The table of a rodless cylinder carries the customer's load. Datum: its centre, z from the machine face.

- Load: 26 kg on four M5 screws, 50 × 40 apart; pitching 9 N·m. Top no higher than z 55.
- Tube wings: tops at z 33.5, y 20 to 29, undercut at 45° from y 20, z 30. Bearings 1.5 thick go between. The near pair (−y) hooks onto this part, with lugs 2.7 wide and 2 high at y −27. Under each wing the tube's channel runs from y 23, z 27 down to y 17.6, z 21.6, then up to a ridge at y 8.7, z 30.5.
- Drive block, 16 × 22, corners R3, z 32.5 to 36.8: 251 N along x, free by 0.5 otherwise.
- Dust band: 9.5 wide, up to z 39.5.
- A separate far skirt (the adjusting arm), from y 30.5 and up to z 42.2, slides across on 2 mm pins (x ±18.5, z 38.1), with M3 screws (x ±35.5, z 37.7) and 4.5 mm springs (x ±24, z 38.3). Its bridge is 29.6 long, top z 38.5.
- End covers, 58 wide, 5 thick: M3 at y ±20, z 40.
- Near-side magnet: 4 × 6, along x, for a switch in the tube at y −26.4, z 18.

6,000 a year.

Most of the shape runs along the stroke, so I extrude it in 6063-T6, saw it to 100 mm, and mill pockets and seats. It is 72 mm wide and its top is at z 46.

The near hook is part of the section, with a neck 12.6 mm thick, or 6.4 mm beside the drive pocket. The far side stays open for the sliding skirt, with a pocket for its bridge, holes for pins and screws, and seats for the springs.

A tunnel 10.5 mm wide, up to z 40.3, clears the dust band by 0.8 mm above and 0.5 mm at each side, and leaves at least 4.7 mm of metal above, under the shallow grooves in the top. The drive pocket is 16.1 mm long and 23 wide. The block bears on both sides of the tunnel over about 20 mm², so 251 N gives 12 MPa.

The ends are cut back 5 mm for the covers. Notches there take the bearings' lugs, and a slot in the near skirt's lower edge takes the magnet. The M5 threads are 7.5 mm deep.

The part in FreeCAD (millimetres):

```python
"""Slide table."""

import math
import FreeCAD as App
import Part
from FreeCAD import Vector

TUBE_H = 33.5
TUBE_R = 0.4
LIP_Y, LIP_Z, UNDERCUT = 20, 30, 3  # each wing is undercut at 45 degrees beneath its lip
RIDGE_Y, RIDGE_Z = 8.7, 30.5
RELIEF_IN, RELIEF_OUT, RELIEF_H = 5, 12, 1  # shallow grooves in the table's top and the tube's base
COUPLER_L = 16
COUPLER_W = 22
COUPLER_R = 3
COUPLER_Z = 32.5
COUPLER_T = 4.3
TABLE_L, TABLE_W, TABLE_H, SKIRT_Y, SKIRT_Z = 100, 72, 46, 30, 23
LOAD_X, LOAD_Y, LOAD_THREAD_L = 25, 20, 7.5  # four M5 for the load
TOP_LIP_Z = 42.5  # the adjusting arm's bead lies under this lip
BELLY_Y, BELLY_Z, TUNNEL_W, TUNNEL_Z, LEG_PLAY = 10, 31.5, 10.5, 40.3, 0.7
COUPLER_PLAY, COUPLER_FLOAT = 0.1, 0.5  # along the stroke; sideways and upward
BEARING_L = 30
BEARING_T = 1.5
BEARING_Y = 27
BEARING_PLAY = 0.02  # the grease film on the wings' tops and undercuts, as set by the adjusting arm
LIP_PLAY = 0.6  # the bearings stand clear of the wings' upright lips, so that only the undercuts wedge
LUG_W = 3
LUG_L = 4
LUG_H = 2
CEILING_Z = TUBE_H + BEARING_PLAY + BEARING_T
MAGNET_D, MAGNET_L, MAGNET_PLAY = 4, 6, 0.1  # a rod in each skirt's edge, poled along the stroke: 7 mT or more at the switch
ARM_GAP = 0.5
BRIDGE_HIGH = 38.5
BRIDGE_PLAY = 0.5
BRIDGE_POCKET_R = 3
ARM_SCREW_Z = 37.7  # the screws lie on the line of the hook's load
ARM_SCREW_X = 35.5
ARM_SCREW_L = 8
ARM_PIN_D = 2
ARM_PIN_SUNK = 6.5
ARM_PIN_X, ARM_PIN_Z = 18.5, 38.1  # 1.5 diameters from the bridge's pocket and from the bearings' ceiling
SPRING_X = 24
SPRING_Z = 38.3
SPRING_D = 4.5
SPRING_L = 4
COVER_T = 5
COVER_W = 58
COVER_SCREW_Y = 20
COVER_SCREW_Z = 40
COVER_THREAD_L = 5.5
COVER_X = TABLE_L / 2 - COVER_T
TAP_DRILL = {2: 1.6, 3: 2.5, 4: 3.3, 5: 4.2, 6: 5}
PITCH = {2: 0.4, 3: 0.5, 4: 0.7, 5: 0.8, 6: 1}
POINT = math.tan(math.radians(90 - 118 / 2))  # length of a drill's point for each mm of radius
X, Y, Z = Vector(1, 0, 0), Vector(0, 1, 0), Vector(0, 0, 1)


def tapped(at, along, size, thread, depth=None):
    """A metric coarse thread in a hole that is two pitches deeper, unless its depth is given."""
    return drilling(at, along, TAP_DRILL[size], depth or thread + 2 * PITCH[size], size, thread)


def drilling(at, along, d, depth, tap=0, tap_depth=0):
    """A drilling, with its point and thread, to be cut from the part."""
    r = d / 2
    mouth = at - along
    hole = Part.makeCylinder(r, depth + 1, mouth, along)
    hole = hole.fuse(Part.makeCone(r, 0, r * POINT, at + along * depth, along))
    if tap:
        hole = hole.fuse(Part.makeCylinder(tap / 2, tap_depth + 1, mouth, along))
    return hole


def outline(points, radius):
    """A closed outline with its corners rounded."""
    arcs = []
    for i, corner in enumerate(points):
        back = (points[i - 1] - corner).normalize()
        ahead = (points[(i + 1) % len(points)] - corner).normalize()
        half = back.getAngle(ahead) / 2
        setback = radius / math.tan(half)
        middle = corner + (back + ahead).normalize() * (radius / math.sin(half) - radius)
        arcs.append((corner + back * setback, middle, corner + ahead * setback))
    edges = []
    for i, arc in enumerate(arcs):
        edges.append(Part.LineSegment(arcs[i - 1][2], arc[0]).toShape())
        edges.append(Part.Arc(*arc).toShape())
    return Part.Face(Part.Wire(edges))


def flipped(points):
    """The other half of a symmetric section, in the order that carries its outline on."""
    return [(-y, z) for y, z in reversed(points)]


def relief(face, way):
    """One shallow groove in a face, from the middle outward."""
    return [(RELIEF_IN, face), (RELIEF_IN, face + way * RELIEF_H), (RELIEF_OUT, face + way * RELIEF_H), (RELIEF_OUT, face)]


def round_wing(gap, short, more=0):
    """A line that keeps a gap from a wing's top and undercut, and more from its lip; it ends short of the channel's floor."""
    run, off, lip = UNDERCUT - short / math.sqrt(2), gap / math.sqrt(2), gap + more
    return [(LIP_Y - lip, TUBE_H + gap), (LIP_Y - lip, LIP_Z + lip - gap * math.sqrt(2)), (LIP_Y + run - off, LIP_Z - run - off)]


def leg(gap, play, more=0):
    """A leg that reaches into a guide channel: round the wing, along the floor, and up the ridge's slope."""
    *upper, (y, z) = round_wing(gap, play, more)
    slope = RIDGE_Y + RIDGE_Z + play * math.sqrt(2)
    across = (y + z - slope) / 2
    return [*upper, (y, z), (y - across, z - across), (slope - BELLY_Z, BELLY_Z)]


HOOK = leg(BEARING_PLAY + BEARING_T, LEG_PLAY, LIP_PLAY)


def table_section():
    """The near hook is part of the table; the far one belongs to the adjusting arm."""
    tunnel = [(TUNNEL_W / 2, BELLY_Z), (TUNNEL_W / 2, TUNNEL_Z)]
    top = relief(TABLE_H, -1)
    points = [
        *flipped(top), *top, (TABLE_W / 2, TABLE_H), (TABLE_W / 2, TOP_LIP_Z), (SKIRT_Y, TOP_LIP_Z), (SKIRT_Y, CEILING_Z), (BELLY_Y, CEILING_Z), (BELLY_Y, BELLY_Z),
        *tunnel, *flipped(HOOK + tunnel), (-SKIRT_Y, CEILING_Z), (-SKIRT_Y, SKIRT_Z), (-TABLE_W / 2, SKIRT_Z), (-TABLE_W / 2, TABLE_H),
    ]
    return outline([Vector(-TABLE_L / 2, y, z) for y, z in points], TUBE_R)


ARM_Y = SKIRT_Y + ARM_GAP
BAR_END = COVER_X - 0.2
BRIDGE_END = BAR_END - BEARING_L
ARM_SCREW_XS, ARM_PIN_XS, SPRING_XS = [(-x, x) for x in (ARM_SCREW_X, ARM_PIN_X, SPRING_X)]
SPRING_SEAT_D, SPRING_SEAT_H = SPRING_D + 0.3, SPRING_L - ARM_GAP
LOAD_HOLES = [tapped(Vector(x, y, TABLE_H), -Z, 5, LOAD_THREAD_L, LOAD_THREAD_L + 1.3) for x in (-LOAD_X, LOAD_X) for y in (-LOAD_Y, LOAD_Y)]
COVER_HOLES = [tapped(Vector(end * COVER_X, y, COVER_SCREW_Z), X * -end, 3, COVER_THREAD_L) for end in (-1, 1) for y in (-COVER_SCREW_Y, COVER_SCREW_Y)]
ARM_HOLES = [tapped(Vector(x, SKIRT_Y, ARM_SCREW_Z), -Y, 3, ARM_SCREW_L - 1.5) for x in ARM_SCREW_XS]
ARM_PIN_HOLES = [drilling(Vector(x, SKIRT_Y, ARM_PIN_Z), -Y, ARM_PIN_D, ARM_PIN_SUNK + 1) for x in ARM_PIN_XS]
NOTCH_W = COVER_W + 0.2
DRIVE_POCKET = (COUPLER_L + COUPLER_PLAY, COUPLER_W + 2 * COUPLER_FLOAT, COUPLER_R)
DRIVE_POCKET_Z = COUPLER_Z + COUPLER_T + COUPLER_FLOAT
BRIDGE_POCKET = (2 * (BRIDGE_END + BRIDGE_PLAY), TABLE_W / 2 - BELLY_Y, BRIDGE_POCKET_R)
BRIDGE_POCKET_Y, BRIDGE_POCKET_Z = (TABLE_W / 2 + BELLY_Y) / 2, BRIDGE_HIGH + BRIDGE_PLAY
LUG_NOTCH_Z = CEILING_Z + LUG_H + 0.2
MAGNET_YS = (-(SKIRT_Y + TABLE_W / 2) / 2, (ARM_Y + TABLE_W / 2) / 2)
MAGNET_SEAT = (MAGNET_L + MAGNET_D + MAGNET_PLAY, MAGNET_D + MAGNET_PLAY)


def pocket(y, height, length, width, radius):
    """A block with rounded upright edges, centred on x = 0 and standing on z = 0."""
    corners = [(-length / 2, -width / 2), (length / 2, -width / 2), (length / 2, width / 2), (-length / 2, width / 2)]
    return outline([Vector(dx, y + dy, 0) for dx, dy in corners], radius).extrude(Z * height)


def slot(at, height, length, width):
    """An upright block with round ends, long in x, with the middle of its base at a point."""
    r = width / 2
    run = length / 2 - r
    a, b = at + Vector(-run, -r, 0), at + Vector(run, -r, 0)
    c, d = at + Vector(run, r, 0), at + Vector(-run, r, 0)
    curves = [
        Part.LineSegment(a, b),
        Part.Arc(b, at + X * (run + r), c),
        Part.LineSegment(c, d),
        Part.Arc(d, at - X * (run + r), a),
    ]
    return Part.Face(Part.Wire([curve.toShape() for curve in curves])).extrude(Z * height)


def magnet_seat(y):
    return slot(Vector(0, y, SKIRT_Z), MAGNET_D, *MAGNET_SEAT)


part = table_section().extrude(X * TABLE_L)
# The end covers are let into both ends
for x in (-TABLE_L / 2, TABLE_L / 2):
    part = part.cut(Part.makeBox(2 * COVER_T, NOTCH_W, TABLE_H, Vector(x - COVER_T, -NOTCH_W / 2, 0)))
# Pocket that the coupler drives
part = part.cut(pocket(0, DRIVE_POCKET_Z, *DRIVE_POCKET))
# Pocket for the bridge of the adjusting arm
part = part.cut(pocket(BRIDGE_POCKET_Y, BRIDGE_POCKET_Z, *BRIDGE_POCKET))
# Notches for the near bearings' lugs
for x in (-COVER_X, COVER_X):
    part = part.cut(slot(Vector(x, -BEARING_Y, 0), LUG_NOTCH_Z, 2 * LUG_L, LUG_W))
for x in SPRING_XS:
    part = part.cut(Part.makeCylinder(SPRING_SEAT_D / 2, SPRING_SEAT_H, Vector(x, SKIRT_Y, SPRING_Z), -Y))
part = part.cut(magnet_seat(MAGNET_YS[0]))
for hole in LOAD_HOLES + COVER_HOLES + ARM_HOLES + ARM_PIN_HOLES:
    part = part.cut(hole)

result = part.removeSplitter()
Part.show(result)
```
